In a log grapple one cylinder closes two jaws, and a diagonal bar makes them move together. This plate does two jobs on one jaw: it takes half the cylinder's push, and it drives one end of the bar.

Interfaces, in mm from the jaw's hinge (x outward, y up):

| What | Where | Size |
|---|---|---|
| Hinge sleeve, welded | (0, 0) | 40 |
| Cross tube, welded | (70, -32) | 36 |
| Cylinder pin's boss, welded | (-11.7, 74.1) | 31 spigot |
| Bar's pin | (5.9, -55.7) | 24.85 |
| Tie to the other lever plate, welded | outer face centred on (51, 50), sloping down outward at 49 degrees | 34 x 6 |

- Cylinder: 39 kN, half on this plate.
- Bar: 58 kN either way when one jaw is stopped. A lug beyond the bar takes the other half.
- An oil pipe sweeps past the inward edge: stay out of a circle of radius 74 about (-105, 28).
- Outdoor use; 500 a year.

The bar's crank lies below the hinge and the cylinder's pin above it, so one flat plate can reach both, and no separate crank has to be welded on and lined up. I cut it from 6 mm S355.

The bar's pin decides whether 6 mm is enough. Half of 58 kN on a 25 mm hole gives 29,000 / (25 x 6) = 193 MPa, a little over half of yield. The edge round that hole is R30, which leaves 17.5 mm of steel. The hole is cut with the plate and reamed to 25 after welding, in line with the lug's.

The other three holes are 0.3 mm over what they take. Between cylinder pin, sleeve and tube the plate is filled in, so the push goes into two welds. The inward edge has a shallow hollow of radius 76, which keeps 2 mm outside the pipe's circle.

CAD program (OpenSCAD, mm):

```openscad
// Lever A.

$fn = 360;

PLATE = 6;
SLIP = 0.3;  // a cut hole is so much wider than what is welded into it
UPPER_AT = [70, -32];
UPPER_D = 36;
ARM_R = 29;
LEVER_ARM = 75;
LEVER_LEAN = 9;
PIN_AT = polar(LEVER_ARM, 90 + LEVER_LEAN);
LEVER_HEAD_R = 26;
LEVER_FOOT_R = 27;
LEVER_SHOULDER = [4, 65, 35];
LEVER_BACK = [-45, -35, 138];
SLEEVE_D = 40;
PIN_BORE = 25;
HUB_SPIGOT = 31;
CRANK = 56;
CRANK_R = 30;
CRANK_A = -84;
LEVER_HOLLOW = [-105, 28, -76];  // in lever A, for the cylinder's oil pipe
CRANK_A_AT = polar(CRANK, CRANK_A);

function polar(r, angle, at = [0, 0]) =
    [at[0] + r * cos(angle), at[1] + r * sin(angle)];

// Direction in degrees of the outward normal of the straight from circle a to circle b.
function tangent(a, b) =
    let (run = b[0] - a[0], rise = b[1] - a[1])
    atan2(rise, run) - acos(max(-1, min(1, (a[2] - b[2]) / norm([run, rise]))));

function turn(angle) = angle - 360 * floor(angle / 360);

// Points of the arc on circle a, between the straights from circle before and to circle after.
function arc(before, a, after) =
    let (
        come = tangent(before, a),
        go = tangent(a, after),
        sweep = turn(go - come) - (a[2] < 0 ? 360 : 0),
        steps = max(1, ceil(abs(sweep) * $fn / 360))
    )
    [for (k = [0:steps]) polar(a[2], come + sweep * k / steps, a)];

// A face whose edge runs anticlockwise round circles [x, y, r]; r is negative in a hollow.
module outline(rounds) {
    n = len(rounds);
    polygon([
        for (i = [0:n - 1])
            each arc(rounds[(i + n - 1) % n], rounds[i], rounds[(i + 1) % n])
    ]);
}

module hole(d, at = [0, 0]) {
    translate(at) circle(d = d);
}

// hub: the rounds of its edge from the head down to the foot.
module lever(hole_at, hole_d, hub) {
    linear_extrude(PLATE)
        difference() {
            outline(concat(hub, [
                [UPPER_AT[0], UPPER_AT[1], LEVER_FOOT_R],
                LEVER_BACK,
                LEVER_SHOULDER,
                [PIN_AT[0], PIN_AT[1], LEVER_HEAD_R]
            ]));
            hole(SLEEVE_D + SLIP);
            hole(UPPER_D + SLIP, UPPER_AT);
            hole(HUB_SPIGOT + SLIP, PIN_AT);
            hole(hole_d, hole_at);
        }
}

lever(CRANK_A_AT, PIN_BORE, [
    LEVER_HOLLOW,
    [0, 0, ARM_R],
    [CRANK_A_AT[0], CRANK_A_AT[1], CRANK_R]
]);
```
